Six of these vanes drive a water turbine. Each swings out to catch the flow at the front of the chamber, and folds in to slip past the rear.

- Hinge: a socket of 6.4 mm diameter in the hub, its axis parallel to the turbine's and 17.5 mm from it. The vane slides in from the end.
- The socket's mouth reaches 5.3 mm from its centre. It stops a 2 mm neck at two places, pointing straight out and 65 degrees round from there.
- Chamber: 46.2 mm wide near the axis and 45.2 at the bottom. The front wall is 46.5 mm from the turbine's axis and the rear wall 41 mm.
- Next socket: 60 degrees round. The folded vane must lie over it.
- Load: 6 kPa on the open vane.
- One swing a turn, at about 400 rpm, in water with sand.
- 360,000 a year.

Open, the vane should nearly close the front, and folded it should hug the hub. A blade curved through 86 degrees at a radius of 18.1 mm does both. Its tip reaches 46.3 mm when open, 0.2 mm short of the wall, and about 33 mm when folded, with its hollow over the next socket. Water presses into the hollow and so holds the vane open.

It is moulded in acetal, which swings wet against the hub without grease. The pressure acts on the 26.7 mm from the mouth straight to the tip, and makes 7.1 N. About 13.4 mm out from the mouth, that bends a section 44 mm wide, 2 mm thick in the middle and 1.5 mm at the ends. Even if it were 1.5 mm throughout, it would see only 5.7 MPa, so 2 mm is plenty.

The root bead measures 6.1 × 5.6 mm, which leaves it loose enough for fine sand. Two pins core it from the ends, so that it doesn't sink. The tip is a 3.8 mm round bead. The width is 44.4 mm, 0.4 to 0.9 mm clear of each side wall, and the blade thins from 2 mm in the middle, where the mould parts, to 1.5 mm at both ends.

The model, in FreeCAD:

```python
"""Vane, drawn open about its hinge, which is the z axis. The turbine's axis lies at x = -17.5, and z = 0 is the middle of the width."""

import math
import FreeCAD as App
import Part
from FreeCAD import Vector

DRAFT = 0.6
TURBINE_X = 22.2
SOCKET_R = 3.2
VANE_R, VANE_SWEEP, VANE_T = 23.6, 86, 2

ORIGIN, Z = Vector(0, 0, 0), Vector(0, 0, 1)


def polar(r, degrees, centre=(0, 0)):
    return centre[0] + r * math.cos(math.radians(degrees)), centre[1] + r * math.sin(math.radians(degrees))


def drafted(r, both=False):
    """A section in the xz plane, r wide at z = 0 and drawn in by the draft towards both ends. It runs from the z axis, or to both sides of it."""
    end = r - TURBINE_X * math.tan(math.radians(DRAFT))
    points = [(end, -TURBINE_X), (r, 0), (end, TURBINE_X)]
    if both:
        points += [(-end, TURBINE_X), (-r, 0), (-end, -TURBINE_X)]
    else:
        points += [(0, TURBINE_X), (0, -TURBINE_X)]
    ring = [Vector(x, 0, z) for x, z in [*points, points[0]]]
    return Part.Face(Part.makePolygon(ring))


def peg(r, wide, narrow):
    """A round core pin of radius r at z = wide."""
    length = abs(narrow - wide)
    return Part.makeCone(r, r - length * math.tan(math.radians(DRAFT)), length, Vector(0, 0, wide), Vector(0, 0, narrow - wide))


neck, half = SOCKET_R + 2.3, VANE_T / 2
radius = VANE_R - neck
centre = (neck, radius)

# the hinge, a slot with its length along y
slot_r = (2 * SOCKET_R - 0.8) / 2
slot_y = (2 * SOCKET_R - 0.3) / 2 - slot_r
middle = drafted(slot_r, both=True).translated(Vector(0, -slot_y, 0)).extrude(Vector(0, 2 * slot_y, 0))
round_end = drafted(slot_r).revolve(ORIGIN, Z, 180)
hinge = middle.multiFuse([
    round_end.translated(Vector(0, slot_y, 0)),
    round_end.rotated(ORIGIN, Z, 180).translated(Vector(0, -slot_y, 0)),
]).removeSplitter()

# the blade, straight at the neck and then curved
section = drafted(half, both=True).rotated(ORIGIN, Z, 90).translated(Vector(neck, 0, 0))
straight = section.extrude(Vector(-neck, 0, 0))
curved = section.revolve(Vector(*centre, 0), Z, VANE_SWEEP)

# the round tip, with its seam inside the blade
tip_angle = VANE_SWEEP - 90
tip = drafted(1.9).rotated(ORIGIN, Z, tip_angle - 90).revolve(ORIGIN, Z, 360)
tip = tip.translated(Vector(*polar(radius, tip_angle, centre), 0))

blade = straight.fuse(curved).fuse(tip)
vane = hinge.fuse(blade).removeSplitter()
vane = vane.cut([peg(1.3, side * TURBINE_X, 0) for side in (1, -1)])  # cores the bead

result = vane.removeSplitter()
Part.show(result)
```
